Please design the right wall of the robot's hull, 25 a year. It closes a folded 5052 tub and carries the running gear. Datum: deck top on the turret's axis, x forward, z up, in mm.

- Tub section: (−565, −15), (−565, −90), (−450, −275), (285, −275), (360, −125), (360, −15).
- Deck: underside at z −15, reaching x 440; M6 screws at x −558, −400, −240, −80, 80, 220, 400.
- Drive housing at (−494, −52): 60 mm spigot, 3.8 long with a 0.5 chamfer at its end; six M5 on a 70 circle; a 32 mm shaft spacer passes through. It pulls sideways with up to 11 kN.
- M16 posts at (−321.5, −110.6), (247.1, −150.4), (297.2, −81) and (−414, −170).
- Actuator socket at (−20, −129): 24 mm passage, four M4 on a 36 circle.
- Battery bar, M6, at (155, −35.5).
- Guard, M8, at (295, −32) and (330, −32).

Expect mud and stones.

This wall is mostly a hole pattern with one heavily loaded spot, so I cut it from flat plate by laser. The laser does the outline and the holes from 16.5 mm up; the smaller ones are drilled, as a laser leaves holes narrower than the plate's thickness rough and tapered. It is 5052-H32, like the tub that it is welded to.

The plate is 12 mm thick. The deck's M6 threads go into its top edge, 16 mm deep, and keep 3 mm of metal on either side. The outline stands about 5 mm outside the tub at floor and tail, which gives the weld a ledge. At the front it runs on to x = 440 under the deck, where the last deck screw needs an edge.

The drive's 11 kN must not hang on six M5 screws. I mill a 60 mm seat 4 mm deep into the outer face, and the housing's spigot bears there with the 3.3 mm behind its chamfer: 11,000 / (60 × 3.3) = 56 MPa, where 5052-H32 yields at about 190. Behind it a 44 mm hole passes the shaft and its spacer. The post holes are 16.5 mm, a close fit for M16, so that the running gear lines up.

The model, in CadQuery:

```python
"""Right hull side, drawn flat: x runs forward and y up (the brief's z), both from the brief's datum; z runs outward from the wall's inner face."""

import math
import cadquery as cq

CLEAR = {3: 3.4, 4: 4.5, 5: 5.5, 6: 6.6, 8: 9, 10: 11, 12: 13.5, 16: 16.5}  # ISO 273 clearance holes, but closer for M16
HULL_AT = (-72, 396)
HULL_PITCH = 4
LINK_SWING = 30
WHEEL_D = 130
WHEEL_PITCH = 190
WHEELS = 6
BELT_T = 10
CLEAT_H = 15
AXLE_Z = WHEEL_D / 2 + BELT_T + CLEAT_H
WHEEL_X = [WHEEL_PITCH * (k - (WHEELS - 1) / 2) for k in range(WHEELS)]
LINK_X = WHEEL_X[1], WHEEL_X[-2]
LINK_L = 200
HOUSING_PCD = 70
HOUSING_SPIGOT = (60, 4)  # its seat in the hull's side, which takes the pull of belt and chain off the screws
SIDE_T = 12
TUB_T = 5
DECK_T = 15
SIDE = [(-570, -DECK_T), (-570, -92, 10), (-453, -280, 10), (290, -280, 10), (368, -128, 30), (440, -45, 10), (440, -DECK_T)]
TUB = [(-565, -DECK_T), (-565, -90), (-450, -275), (285, -275), (360, -125), (360, -DECK_T)]
FLOOR = TUB[2][1] + TUB_T
SPROCKET_AT, IDLER_AT, STRUT_AT, SIDE_SOCKET = (-494, -52), (445, -30), (-414, -170), (-20, -129)
SOCKET_FLANGE_PCD = 36
SOCKET_PASS = 24
DECK_SCREWS = (-558, -400, -240, -80, 80, 220, 400)
BATTERY = (260, 168, 210)
BATTERY_X = 155
BED = (262, 394, 15)
BATTERY_BAR = (25, 12)
FELT_GAP = 3.5
BATTERY_Z = FLOOR + BED[2]
BATTERY_BAR_Z = BATTERY_Z + BATTERY[2] + FELT_GAP + BATTERY_BAR[1] / 2
GUARD_SCREWS = [(295, -32), (330, -32)]
TENSION_SLOPE = 40
TENSION_POST = (-146, 56)


def turned(x, y, angle):
    """A point turned about the origin, counterclockwise in the side view."""
    a = math.radians(angle)
    return x * math.cos(a) - y * math.sin(a), x * math.sin(a) + y * math.cos(a)


def polar(r, angle, centre=(0, 0)):
    return centre[0] + r * math.cos(math.radians(angle)), centre[1] + r * math.sin(math.radians(angle))


def circle_of(pcd, count, start=0, centre=(0, 0)):
    return [polar(pcd / 2, start + 360 * k / count, centre) for k in range(count)]


LINK_PIVOTS = [polar(LINK_L, 90 + LINK_SWING, (x, AXLE_Z)) for x in LINK_X]

# Pivots and tensioner post in the hull's frame
link_holes = [turned(x - HULL_AT[0], z - HULL_AT[1], -HULL_PITCH) for x, z in LINK_PIVOTS]
post_x, post_z = turned(*TENSION_POST, TENSION_SLOPE)
post_hole = (IDLER_AT[0] + post_x, IDLER_AT[1] + post_z)

# The workplane lies on the outer face
part = (
    cq.Workplane("XY", origin=(0, 0, SIDE_T))
    .polyline([c[:2] for c in SIDE])
    .close()
    .extrude(-SIDE_T)
)

# A third number rounds that corner
for r in sorted({c[2] for c in SIDE if len(c) > 2}):
    corners = [c[:2] for c in SIDE if c[2:] == (r,)]
    part = (
        part.edges("|Z")
        .filter(lambda e: any(math.dist(c, (e.Center().x, e.Center().y)) < 1e-4 for c in corners))
        .fillet(r)
    )

part = (
    part.pushPoints([SPROCKET_AT]).cboreHole(44, *HOUSING_SPIGOT)
    .pushPoints(circle_of(HOUSING_PCD, 6, 0, SPROCKET_AT)).hole(5)
    .pushPoints([STRUT_AT, post_hole, *link_holes]).hole(CLEAR[16])
    .pushPoints([SIDE_SOCKET]).hole(SOCKET_PASS)
    .pushPoints(circle_of(SOCKET_FLANGE_PCD, 4, 45, SIDE_SOCKET)).hole(4)
    .pushPoints([(BATTERY_X, BATTERY_BAR_Z)]).hole(CLEAR[6])
    .pushPoints(GUARD_SCREWS).hole(8)
)

deck_holes = (
    cq.Workplane("XZ", origin=(0, -DECK_T, 0))
    .pushPoints([(x, SIDE_T / 2) for x in DECK_SCREWS])
    .circle(6 / 2)
    .extrude(16)
)

result = part.cut(deck_holes)
```
